Two side walls of a small satellite, with inner faces 92 mm apart, need a tie at mid-width at the top and at the bottom; four ties are made a year. Measured from the middle of the tie's outer face, y toward one wall, each wall sends two M2 countersunk screws in at x ±5.8, 4.3 mm below that face, and leaves a gap 30.2 mm wide between its rims. At the top a sensor head of 16 x 18 mm must pass on its way out, centred at y 26. A sliding plunger of 5.5 mm diameter works at y 41.5; its 7 mm collar must stop 8.5 mm below the outer face. At y -43 an M2.5 screw is driven in from outside and held. At both ends of the satellite, all room beyond x ±9.5 that lies 6 mm or more below the tie's outer face is kept for the units inside. Loads are light, but the plunger must never stick.

The tie is a flat bar with a large opening, milled from 6061-T6 plate from below. It is 30 mm wide, which leaves 0.1 mm a side between the rims, and 92 mm long between the walls.

A slot of 18.6 x 72 mm lets the sensor head through with 1.3 mm at each flank and 1 mm at its end. The side bars are 5.5 mm thick, which leaves 0.5 mm to the units. At both ends a boss 18 mm wide, 0.5 mm a side clear of the units, goes down to 8.5 mm: its underside is the plunger's stop, and it gives the wall screws metal all round.

The plunger's bore is 5.75 mm, 0.25 mm of play over a guide 1.5 diameters long. The M2.5 thread runs through the full 8.5 mm of the other boss. The M2 threads lie 1.9 mm clear of the plunger's bore. Hard anodising gives the bore a wearing surface.

Both ends of the satellite use the same piece, so the lower one has holes that stay empty.

CAD program (CadQuery, mm):

```python
"""Centre rib."""

import cadquery as cq

PITCH = {1.6: 0.35, 2: 0.4, 2.5: 0.45, 3: 0.5, 12: 1.5}
DEPTH = 100
RECESS = 1
WEB = 3
RIM_H = 5.5
INNER = DEPTH / 2 - RECESS - WEB
SLOT_R = 2.5
CENTRE_W, CENTRE_SLOT_W, CENTRE_SLOT_L, CENTRE_BOSS_W, CENTRE_BOSS_H = 30, 18.6, 72, 18, 8.5
CENTRE_SCREW_X, CENTRE_SCREW_Z = 5.8, 4.3
SWITCH_Y = 41.5
BUTTON_Y = 43
PLUNGER_BORE = 5.75
BOTH = (-1, 1)


def tapped(m, depth):
    """A blind tapped hole that runs from the origin along -Y."""
    core = m - PITCH[m]
    core_depth = depth + 2 * PITCH[m]
    return (
        cq.Workplane("XY")
        .polyline([
            (0, 0),
            (m / 2, 0),
            (m / 2, -depth),
            (core / 2, -depth),
            (core / 2, -core_depth),
            (0, -core_depth - 0.3 * core),
        ])
        .close()
        .revolve(360, (0, 0), (0, 1))
    )


slot = (
    cq.Workplane("XY")
    .rect(CENTRE_SLOT_W, CENTRE_SLOT_L)
    .extrude(-RIM_H)
    .edges("|Z")
    .fillet(SLOT_R)
)
boss_l = INNER - CENTRE_SLOT_L / 2
bosses = (
    cq.Workplane("XY")
    .pushPoints([(0, s * (INNER - boss_l / 2)) for s in BOTH])
    .rect(CENTRE_BOSS_W, boss_l)
    .extrude(-CENTRE_BOSS_H)
)
rib = cq.Workplane("XY").rect(CENTRE_W, 2 * INNER).extrude(-RIM_H).cut(slot).union(bosses)

for t in BOTH:
    screw = tapped(2, 5.8).translate((t * CENTRE_SCREW_X, INNER, -CENTRE_SCREW_Z))
    rib = rib.cut(screw).cut(screw.mirror("XZ"))

rib = (
    rib.faces(">Z")
    .workplane(origin=(0, 0, 0))
    .moveTo(0, SWITCH_Y)
    .hole(PLUNGER_BORE)
    .faces(">Z")
    .workplane(origin=(0, 0, 0))
    .moveTo(0, -BUTTON_Y)
    .hole(2.5)
)

result = rib
```
